- The cap presses the outer rings of a preloaded thrust bearing pair into their housing. Closing the gap between the rings sets the preload.
- Datum: the housing's end face, on the bearing axis; mm.
- Bearing seat: 15 across and 10.5 deep to its shoulder, the depth to ±0.2. The outer ring's face, between 13 and 15 diameter, lies 0.5 below the datum, and up to 0.5 deeper with a narrow pair.
- Nothing may touch the inner ring or cage.
- A lock nut, 12 across, turns on the axis from 1.5 outside the datum, and is fitted before the cap. Its set screw is fitted after the cap, and stands out to 7 from the axis, from 3.1 outside the datum.
- Housing threads: M2.5 on a 13.8 square.
- The bay around it is 26 wide, with corner radii of 3 where its walls meet the housing's end face.
- Axial load: 250 N if the motor stalls.
- Quantity: 600 a year, used in a dry room.

The cap must always seat on the bearing and never on the housing. Its spigot is therefore 1.2 high, where the nominal ring lies only 0.5 down. The flange stands 0.7 off the housing, and 0.2 remains with a pair 0.5 too narrow. Tolerances of 0.2 on the seat's depth and 0.1 on the spigot's height could use up all of it, and the cap would then seat on the housing and leave the pair loose. I therefore tolerance the spigot's height 1.2 +0.1/0, and ask the housing's designer to hold the seat's depth to 10.5 0/-0.1. Both can then only widen the gap. The spigot's tolerance alone is not enough, as a seat 0.2 too deep would still take the whole 0.2. A taller spigot would spare the housing its tolerance, but bring the flange's back nearer the lock nut's set screw, which is only 0.4 away.

The spigot is 14.9 across, to enter the 15 seat. The 12.5 bore keeps it on the outer ring and passes over the lock nut with 0.25 all round.

The flange is 19 x 19 and 2 thick, which holds the four 2.9 holes with 1.15 outside each. The bay's 26 width would take 21.5, but the flange's sides would then meet the corner radii at a gap of 0.1. At 19 they end 0.5 short of where the radii begin. Its corners are chamfered by 1.5. At a stall each screw takes at most 63 N beyond the preload.

I mill it from 303 stainless bar, which is stiffer than aluminium for so thin a flange. Spigot, bore and holes are cut in one set-up, then the back is faced to thickness.

The part in FreeCAD (millimetres):

```python
"""Bearing cap. z = 0 is the flange's face toward the housing, 0.7 outside the brief's datum, and z points away from the housing."""

import FreeCAD as App
import Part
from FreeCAD import Vector

CLEAR = {2: 2.2, 2.5: 2.9, 3: 3.4, 4: 4.5}


def grid(dx, dy, nx=2, ny=2, x=0, y=0):
    return [(x + dx * (i - (nx - 1) / 2), y + dy * (j - (ny - 1) / 2)) for i in range(nx) for j in range(ny)]


SHOULDER_Y = -6.5
BEARING_W = 5
THRUST_D = 15
CAP_Y = -17
THROAT_D = 12.5  # shoulder and cap bear on the outer rings only, and the cap passes over the lock nut
CAP_W, CAP_H, CAP_T, CAP_CHAMFER, CAP_HOLES = 19, 19, 2, 1.5, grid(13.8, 13.8)  # the flange's sides clear the bay's corner radii
PAIR_Y, CAP_GAP = SHOULDER_Y - 2 * BEARING_W, 0.7  # the cap stands off the housing, so that it nips even the narrowest matched pair
SPIGOT_D, SPIGOT_H = THRUST_D - 0.1, PAIR_Y - CAP_Y + CAP_GAP  # the height is toleranced +0.1/0

flange = Part.makeBox(CAP_W, CAP_H, CAP_T, Vector(-CAP_W / 2, -CAP_H / 2, 0))
flange = flange.makeChamfer(CAP_CHAMFER, [e for e in flange.Edges if e.BoundBox.ZLength > CAP_T / 2])
spigot = Part.makeCylinder(SPIGOT_D / 2, SPIGOT_H, Vector(0, 0, -SPIGOT_H))

bottom, depth = -SPIGOT_H - 1, SPIGOT_H + CAP_T + 2
throat = Part.makeCylinder(THROAT_D / 2, depth, Vector(0, 0, bottom))
holes = [Part.makeCylinder(CLEAR[2.5] / 2, depth, Vector(x, y, bottom)) for x, y in CAP_HOLES]

cap = flange.fuse(spigot).cut([throat] + holes).removeSplitter()

result = cap
Part.show(result)
```
